A laboratory machine's deck, 110 mm wide, slides sideways through a pedestal, and this piece closes the pedestal's back and both sides against splashes and fingers; 200 are needed a year. Measured from the base's top and the pedestal's centre, the deck's underside runs at 59.5 mm and its top at 79.5, a front piece 200 wide and 80.5 high ends at y = −59, and a column face stands at y = 72 with two screw heads, 5.7 across and 1.7 proud, at x = ±70, height 28. Inside stand walls out to x = ±80 and y = ±58 under a ledge of 192 × 116 whose top is at 53; cables pass to the column through 20 mm holes at x = 48, height 25, and the base has holes for M3 screws from below at (±90, ±40). For carrying, two transport screws with 8 mm heads hang from the deck at x = ±104.5, y = −46, down to a height of 50 mm; they bear on the pedestal's sides and so keep the 3.4 kg deck from sliding.

In use the cover carries no load. In carrying, a transport screw presses one side inward, with 33 N if the machine stands on end and with more in a jolt. The side gives at most 2.5 mm before it lies against the ledge, which takes the rest. As a strip held at its foot, it is then stressed to about 3 × 70,000 × 1.5 × 2.5 / (2 × 50²) = 158 MPa, and 5052-H32 yields at 193 MPa, so 1.5 mm sheet is enough. It is laser-cut as one blank, given five folds, and powder coated for wiping.

- **Sides:** they lie flush with the 200 mm front and stop at 58.5 mm, 1 mm under the deck; behind the deck they rise to 76.5 mm.
- **Back:** it rises to 80.5 mm, level with the front, and folds forward into a ledge that ends at y = 59, 4 mm behind the deck. Its outer face is at y = 71.5, so two 8 mm holes clear the column's screw heads.
- **Feet:** 18 mm wide, they end 2 mm short of the walls. Their 4.2 mm holes take M3 clinch nuts, so no screw shows.
- **Cable hole:** 26 mm, wider than the 20 mm holes beside it, so the leads don't touch the sheet's edge.
- **Corners:** the two upright folds stop 4 mm short of the top and of the base, so that they don't run into the ledge and the feet.

CAD program (CadQuery, mm):

```python
"""Pedestal cover. Back, sides with the notch for the deck, a ledge behind the deck, and two feet.

The part's z = 0 is the base's top; TABLE_TOP, CABLE_WAY and PANEL_FIXINGS_XZ give heights from the bench, 32 mm lower.
"""

import math
import cadquery as cq

BODY_W = 200
BASE_T = 14
FOOT_H = 18
BASE_TOP = FOOT_H + BASE_T
PEDESTAL_HALF = 72
PEDESTAL_H = 80.5
CHANNEL_HALF = 59
COVER_BACK, RELIEF = PEDESTAL_HALF - 0.5, 4
COVER_FOOT, HEAD_ROOM_D = 18, 8
TABLE_TOP = 90.5
CABLE_WAY = (48, 57)
SHEET_WAY_D = 26  # wider than the 20 mm holes beside it, so that the leads lie on the edges of those only
SHEET, BEND_R = 1.5, 1.5
FOLD = BEND_R + SHEET
CLINCH_D = 4.2  # hole for M3 clinch nuts
SIDES = (-1, 1)

PANEL_FIXINGS_XZ = [(s * 70, 60) for s in SIDES]


def folded_angle(plane, corner, legs):
    """The section of a fold: its outer corner, and how far its legs reach from there."""
    (u, v), (a, b) = corner, legs
    tu, tv = math.copysign(SHEET, a), math.copysign(SHEET, b)
    fu, fv = math.copysign(FOLD, a), math.copysign(FOLD, b)
    return (
        plane.moveTo(u + a, v)
        .lineTo(u + fu, v)
        .tangentArcPoint((u, v + fv), relative=False)
        .lineTo(u, v + b)
        .lineTo(u + tu, v + b)
        .lineTo(u + tu, v + fv)
        .tangentArcPoint((u + fu, v + tv), relative=False)
        .lineTo(u + a, v + tv)
        .close()
    )


half, leg = BODY_W / 2, COVER_BACK - CHANNEL_HALF
part = folded_angle(
    cq.Workplane("YZ"), (COVER_BACK, PEDESTAL_H), (-leg, -PEDESTAL_H)
).extrude(half - FOLD, both=True)

for s in SIDES:
    corner = folded_angle(
        cq.Workplane("XY", origin=(0, 0, RELIEF)), (s * half, COVER_BACK), (-s * leg, -leg)
    ).extrude(PEDESTAL_H - 2 * RELIEF)
    side = folded_angle(
        cq.Workplane("XZ", origin=(0, -CHANNEL_HALF, 0)),
        (s * half, 0),
        (-s * COVER_FOOT, TABLE_TOP - BASE_TOP),
    ).extrude(-(CHANNEL_HALF + COVER_BACK - RELIEF))
    part = part.union(corner).union(side)

back_face = cq.Workplane("XZ", origin=(0, COVER_BACK, -BASE_TOP))
cable_hole = back_face.pushPoints([CABLE_WAY]).circle(SHEET_WAY_D / 2).extrude(SHEET)
head_room = back_face.pushPoints(PANEL_FIXINGS_XZ).circle(HEAD_ROOM_D / 2).extrude(SHEET)
nut_holes = cq.Workplane("XY").rarray(180, 80, 2, 2).circle(CLINCH_D / 2).extrude(SHEET)

result = part.cut(cable_hole).cut(head_room).cut(nut_holes)
```
